Two long members tie a tractor-carried harvester together, from its front jacks to its hitch. Distances run back from the front end.
- Front end: welded against a jack's plate at 0.
- Below: five crossbeams, 60 mm wide, centred at 379, 1,739, 2,181, 2,549 and 2,986 mm. The member ends flush with the last one's rear face.
- On top: rack posts at 2,181 and 2,986, each held by an M12 screw driven up from below with a socket on a 250 mm extension. The crossbeam under each post has a 25 mm hole right through it for the socket, in line with the screw.
- Outer side, at half height: a stop button at 2,709, two M5 screws 126 apart; a safety scanner at 2,319, four M5 screws, 126 x 50.
- Bending when lifted: up to 5.9 kN·m, near the rear.
- Outdoors, muddy. 24 a year, left and right.

A straight member with welds and a few holes needs no more than sawn box section. I choose 60 x 120 x 5 in S355, standing on edge: as wide as the crossbeams and stiff against lifting. The length is 3,016 mm.

The weakest places are under the rack posts. There the top wall has a 13.5 mm hole for the screw, and the bottom wall a 25 mm hole that lets the socket in. About 35,700 mm³ of section modulus is left, so 5.9 kN·m makes 165 MPa, under half of the yield strength.

The six small holes go through both side walls. Only the outer ones are used, but one drilling then serves left and right, and there is a single part to stock. It is coated once the frame is welded.

CAD program (build123d, mm):

```python
"""Side rail. The origin is its middle; x runs back along it, z up. The constants' places count back from a line 258.65 behind its front end."""

import math
from functools import cache
from build123d import *

CLEAR = {3: 3.4, 4: 4.5, 5: 5.5, 6: 6.6, 8: 9, 10: 11, 12: 13.5, 16: 17.5, 20: 22}
T6 = 6.35
BEAM = (60, 120, 5)
STOP_BUTTON_Y = 2450
STOP_BUTTON_HOLES = 126
WATCH_Y = 2060
WATCH_HOLES = (126, 50)
JACK_Y = -300
SLEEVE = (70, 70, 3.6)
RACK_Y = 1922.5
RACK_DEEP = 805
RACK_BACK = RACK_Y + RACK_DEEP
TAIL_Y = RACK_BACK + BEAM[0] / 2
CUT = Mode.SUBTRACT
AXES = {"X": Vector(1, 0, 0), "Y": Vector(0, 1, 0), "Z": Vector(0, 0, 1)}
CENTRE = [(0, 0)]


def tan(degrees):
    return math.tan(math.radians(degrees))


def level(axis, at):
    """The sketch plane square to an axis. Its points are (y, z) for X, (x, z) for Y and (x, y) for Z."""
    return {"X": Plane.YZ.offset(at), "Y": Plane.XZ.offset(-at), "Z": Plane.XY.offset(at)}[axis]


def corners(a, b, centre=(0, 0)):
    """Four points, a by b."""
    return [(centre[0] + i * a / 2, centre[1] + k * b / 2) for i in (-1, 1) for k in (-1, 1)]


def discs(d, points=CENTRE):
    with BuildSketch() as sketch:
        with Locations(*points):
            Circle(d / 2)
    return sketch.sketch


def rect(a, b, radius=0, centre=(0, 0)):
    with BuildSketch() as sketch:
        with Locations(centre):
            RectangleRounded(a, b, radius) if radius else Rectangle(a, b)
    return sketch.sketch


def outline(points, radius=0):
    """A polygon with rounded corners; a third number gives a corner its own radius."""
    with BuildSketch() as sketch:
        Polygon(*[p[:2] for p in points], align=None)
        for p in points:
            if r := p[2] if len(p) > 2 else radius:
                fillet(sketch.vertices().sort_by_distance((*p[:2], 0))[0], r)
    return sketch.sketch


def slab(sketch, axis, a, b, mode=Mode.ADD):
    """Extrudes a sketch along an axis, from a to b."""
    return extrude(level(axis, a) * sketch, amount=b - a, dir=AXES[axis], mode=mode)


def bore(axis, d, a, b, points=CENTRE):
    slab(discs(d, points), axis, a, b, CUT)


def box_section(size):
    wide, high, wall = size
    return rect(wide, high, 2 * wall) - rect(wide - 2 * wall, high - 2 * wall, wall)


def box_bar(size, long, start=0, end=0):
    """A length of box section; start and end lean its cuts toward +x by that angle as z rises."""
    reach = size[1]
    slab(box_section(size), "X", -long / 2 - reach * bool(start), long / 2 + reach * bool(end))
    for x, angle, way in ((-long / 2, start, -1), (long / 2, end, 1)):
        if angle:
            lean = reach * tan(angle)
            slab(outline([(x - lean, -reach), (x + lean, reach), (x + way * 3 * reach, reach), (x + way * 3 * reach, -reach)]), "Y", -reach, reach, CUT)


def row(count, pitch, y=0, x=0):
    return [(x + (k - (count - 1) / 2) * pitch, y) for k in range(count)]


RAIL_START = JACK_Y + SLEEVE[0] / 2 + T6
RAIL_LONG, RAIL_Y = TAIL_Y - RAIL_START, (TAIL_Y + RAIL_START) / 2
ACCESS = 25  # lets a socket on a 250 extension into the box sections


def post_holes(points):
    """For the screw under a post, and for the key that reaches it."""
    bore("Z", CLEAR[12], 0, BEAM[1], points)
    bore("Z", ACCESS, -BEAM[1], 0, points)


@cache
def make_side_rail():
    with BuildPart() as rail:
        box_bar(BEAM, RAIL_LONG)
        post_holes([(y - RAIL_Y, 0) for y in (RACK_Y, RACK_BACK)])
        bore("Y", 5, -BEAM[0], BEAM[0], row(2, STOP_BUTTON_HOLES, 0, STOP_BUTTON_Y - RAIL_Y) + corners(*WATCH_HOLES, (WATCH_Y - RAIL_Y, 0)))
    return rail.part


result = make_side_rail()
```
